- Holds a cable socket behind an opening in a cover, so that the cover can be lifted off with no lead attached.
- Datum: the top of a 4 mm base plate, and the plane against which the socket's flange sits.
- Socket: M8 × 1 thread, flange 11 mm across and 2 mm thick on the rear side, panel nut 10 mm across flats on the front. Its axis is level, 13 mm above the plate. Solder cups reach 9 mm to the rear.
- The cover's inside is about 12 mm in front of the flange's plane. A rail's flank is 16 mm to one side of the socket's axis.
- The plate can be drilled to the rear of the flange's plane, and screws go in from below.
- Load: a tug of 50 N on the cord, straight out.
- Indoors, with some damp. 300 a year.

An angle does the job: laser-cut 2 mm mild steel with one bend, zinc plated against damp.

The upright is 16 mm wide and 21 mm high and has an 8.2 mm hole, 13 mm up, with 3.9 mm of metal beside and above it. The bend's inside radius of 2 mm ends 4 mm above the plate, and the socket's flange starts at 7.5 mm, so the flange sits flat. A 50 N tug about 12 mm above the foot gives 600 N mm on a section of 10.7 mm³, or 56 MPa.

The foot runs to the rear, under the solder cups, since the cover is close in front. It has two M3 threads, 10 and 22 mm behind the flange's plane. Tapping the bracket itself means no nuts to hold under the wiring. The 2 mm sheet gives four turns of thread, enough for a part that carries only a cord.

The model, in CadQuery:

```python
"""Socket bracket. It carries the knee cord's socket, so that the hip cover lifts off with no lead on it.

Drawn where it sits in the machine: the base plate's top is at z = 9, the socket's flange sits against x = 196, its axis is at y = 82, and +x is the front.
"""

import cadquery as cq

FOOT_H, PLATE_T = 5, 4
PLATE_Z = FOOT_H + PLATE_T
SENSOR_PORT = (210, 82, 22)
SOCKET_BRACKET_X, SOCKET_BRACKET_W, SOCKET_BRACKET_T, SOCKET_BRACKET_FOOT, SENSOR_SOCKET_D = 196, 16, 2, 28, 8
SOCKET_BRACKET_HOLES = [(SOCKET_BRACKET_X - x, SENSOR_PORT[1]) for x in (10, 22)]
TAP_D = 3

toe = SOCKET_BRACKET_X - SOCKET_BRACKET_FOOT
front = SOCKET_BRACKET_X + SOCKET_BRACKET_T
top = SENSOR_PORT[2] + SOCKET_BRACKET_W / 2
inner = SOCKET_BRACKET_T  # inside radius of the bend
bend_x = SOCKET_BRACKET_X - inner
bend_z = PLATE_Z + SOCKET_BRACKET_T + inner

# An angle that stands on the base plate
bracket = (
    cq.Workplane("XZ", origin=(0, SENSOR_PORT[1], 0))
    .moveTo(toe, PLATE_Z)
    .lineTo(bend_x, PLATE_Z)
    .tangentArcPoint((front, bend_z), relative=False)
    .lineTo(front, top)
    .lineTo(SOCKET_BRACKET_X, top)
    .lineTo(SOCKET_BRACKET_X, bend_z)
    .tangentArcPoint((bend_x, PLATE_Z + SOCKET_BRACKET_T), relative=False)
    .lineTo(toe, PLATE_Z + SOCKET_BRACKET_T)
    .close()
    .extrude(SOCKET_BRACKET_W / 2, both=True)
)

socket_hole = (
    cq.Workplane("YZ", origin=(SOCKET_BRACKET_X, *SENSOR_PORT[1:]))
    .circle((SENSOR_SOCKET_D + 0.2) / 2)
    .extrude(SOCKET_BRACKET_T)
)

taps = (
    cq.Workplane("XY", origin=(0, 0, PLATE_Z))
    .pushPoints(SOCKET_BRACKET_HOLES)
    .circle(TAP_D / 2)
    .extrude(SOCKET_BRACKET_T + 2)
)

result = bracket.cut(socket_hole).cut(taps)
```
